We need a joint between a leaning strut and an upright post on a wall printer's stand, 900 a year. Take the line where the post's front face meets the strut's outer face as datum. Above it is the post; below it the strut leans outward by 21 degrees, so the two faces form a shallow valley. Both are 50 mm wide and have 6 mm T-slots 12.5 mm each side of the middle, for M5 slot nuts. The strut is cut obliquely behind: it tapers from nothing at the datum and is 17 mm deep 45 mm down. The slots are 7.5 mm deep. On the post, the next piece begins 50 mm above the datum. The strut pulls with about 170 N along its length. Indoor use, with plenty of knocks from vans and door sills.

The plate lies in the valley between post and strut, so one 21 degree bend makes it. It's laser-cut from 3 mm DC01 steel, folded and zinc plated.

The two legs differ because the strut has no depth near the corner. There the screws sit 45 mm from the bend, where the slot has sound metal behind it, and the leg is 60 mm long. On the post 18 mm is enough, with a 30 mm leg that stays clear of the piece above.

Each leg has two 5.5 mm holes 25 mm apart, over the slots. A width of 48 mm keeps the edges just inside the 50 mm faces, and the corners are rounded by 2 mm.

The strut's pull has 170 x sin 21° = 61 N away from the post. On 18 mm that bends the plate with 1,100 N mm, or 20 MPa where the two holes leave 37 x 3 mm.

The model, in build123d:

```python
"""Strut top plate. The brief's datum line is the x axis. The post's front face is z = 0, up the post is -y, and z points away from the post."""

import math
from build123d import *

X, Y, Z = Vector(1, 0, 0), Vector(0, 1, 0), Vector(0, 0, 1)
CLEAR = {3: 3.4, 4: 4.5, 5: 5.5}
PLATE = 3
CELL = 25
SLOT_AT = CELL / 2
STRUT_LEAN = 21
KNEE_W, KNEE_R, KNEE_LONG, KNEE_LONG_HOLE = 48, 2, 60, 45
KNEE_SHORT, KNEE_SHORT_HOLE = 30, 18


def at(x=0, y=0, z=0, up=Z, along=None):
    """A place whose z axis is up and whose x axis is along."""
    return Location(Plane((x, y, z), x_dir=along or (Y if abs(up.X) > 0.9 else X), z_dir=up))


def pegs(points, up, d, length, mode=Mode.ADD):
    with Locations(*[at(*p, up=up) for p in points]):
        Cylinder(d / 2, length, align=(Align.CENTER, Align.CENTER, Align.MIN), mode=mode)


def holes(points, up, d, depth):
    """Holes into the face that looks toward up."""
    pegs(points, -up, d, depth, Mode.SUBTRACT)


def outline(plane, corners):
    """A sketch through corners (u, v) or (u, v, radius)."""
    area = sum(a[0] * b[1] - b[0] * a[1] for a, b in zip(corners, corners[1:] + corners[:1]))
    with BuildSketch() as sketch:
        Polygon(*[c[:2] for c in (corners if area > 0 else corners[::-1])], align=None)
        for u, v, r in (c for c in corners if len(c) == 3):
            fillet(sketch.vertices().sort_by_distance((u, v, 0))[0], r)
    return plane * sketch.sketch


short = KNEE_SHORT
short_hole = KNEE_SHORT_HOLE
angle = STRUT_LEAN

s, c, mitre = math.sin(math.radians(angle)), math.cos(math.radians(angle)), PLATE * math.tan(math.radians(angle / 2))
under, over = (KNEE_R + PLATE, KNEE_R) if angle > 0 else (KNEE_R, KNEE_R + PLATE)
side = [(-short, 0), (0, 0, under), (KNEE_LONG * c, KNEE_LONG * s), (KNEE_LONG * c - PLATE * s, KNEE_LONG * s + PLATE * c), (-mitre, PLATE, over), (-short, PLATE)]
with BuildPart() as plate:
    extrude(outline(Plane.YZ, side), KNEE_W / 2, both=True)
    fillet([e for e in plate.edges() if abs(e.length - PLATE) < 0.01 and e.geom_type == GeomType.LINE], 2)
    holes([(x, -short_hole, 0) for x in (-SLOT_AT, SLOT_AT)], -Z, CLEAR[5], PLATE)
    holes([(x, KNEE_LONG_HOLE * c, KNEE_LONG_HOLE * s) for x in (-SLOT_AT, SLOT_AT)], Vector(0, s, -c), CLEAR[5], PLATE)

result = plate.part
```
